Two arms, 8 mm thick with 16 mm square holes and 439 mm between their inner faces, must rock together through 17 degrees: a foot presses one, and the other lifts a push rod at a lever of 305 mm. What joins them turns in two ungreased plastic bushes of 20.2 mm bore, whose outer faces lie 0.5 mm inside the arms, and it is slid in endways through both bushes before the second arm goes on. The foot gives up to 120 N at 169 mm, or 20 N m, and any twist is lost from the rod's lift of 93 mm; a person may also stand on the pedal with 800 N, centred 9.5 mm outside the middle of the nearer bush; the pressed arm then rests on a stop in the plinth, which keeps that twist off the shaft. The floor nearby is mopped, and 300 are needed a year.

The bushes ask for 20 mm, and twist bears that out: 20 N m turns one end against the other by 0.4 degrees, which costs 2.2 mm at the push rod. A 15 mm shaft would lose about 7 mm. Standing on the pedal bends it with 800 × 9.5 = 7.6 N m, only about 10 N/mm².

It is turned from stainless bar, which needs no coating that the bushes could wear away.

Each end is milled to a square of 15.85 mm, which slips into the arm's 16 mm hole. The square's corners stay on the 20 mm diameter, so the shaft still passes through the bushes. Both squares are in line, as they set the angle between the arms.

The squares are 7.7 mm long, 0.3 mm less than the arm's thickness. A washer under an M8 screw in the shaft's end therefore presses the arm against the shoulder and takes up the play along the shaft. It doesn't surely keep the arm from turning on its square: at the shoulder's radius of about 9 mm and a friction of 0.15, 20 N m needs 15 kN, more than a stainless M8 screw is tightened to. The square's 0.15 mm of play lets each arm turn by 0.7 degrees from its middle place, so the two can cost another 7.6 mm at the push rod. The rod always loads them the same way, so they settle once and don't rattle.

The part in CadQuery (millimetres):

```python
"""Pedal shaft."""

from math import radians, tan
import cadquery as cq

PEDAL_SHAFT_D = 20
SQUARE = 16
ARM_T = 8
SHAFT_FLATS = SQUARE - 0.15
LIFT_X = -447


def end_hole(x, way, tap, depth):
    """A blind tapped hole with its drill's run-out and point."""
    core = {6: 5, 8: 6.8, 10: 8.5}[tap] / 2
    return (
        cq.Workplane(cq.Plane(origin=(x, 0, 0), xDir=(0, -way, 0), normal=(0, 0, 1)))
        .polyline([
            (0, 0),
            (tap / 2, 0),
            (tap / 2, depth),
            (core, depth),
            (core, depth + tap / 2),
            (0, depth + tap / 2 + core * tan(radians(20))),
        ])
        .close()
        .revolve(360, (0, 0, 0), (0, 1, 0))
    )


PEDAL_SHAFT_X, PEDAL_TAP = (LIFT_X - ARM_T / 2 + 0.3, ARM_T / 2 - 0.3), 17

result = (
    cq.Workplane("YZ", origin=(PEDAL_SHAFT_X[0], 0, 0))
    .circle(PEDAL_SHAFT_D / 2)
    .extrude(PEDAL_SHAFT_X[1] - PEDAL_SHAFT_X[0])
)
for x, way in zip(PEDAL_SHAFT_X, (1, -1)):
    around_square = (
        cq.Workplane("YZ", origin=(x, 0, 0))
        .circle(PEDAL_SHAFT_D)
        .rect(SHAFT_FLATS, SHAFT_FLATS)
        .extrude(way * (ARM_T - 0.3))
    )
    result = result.cut(around_square).cut(end_hole(x, way, 8, PEDAL_TAP))
```
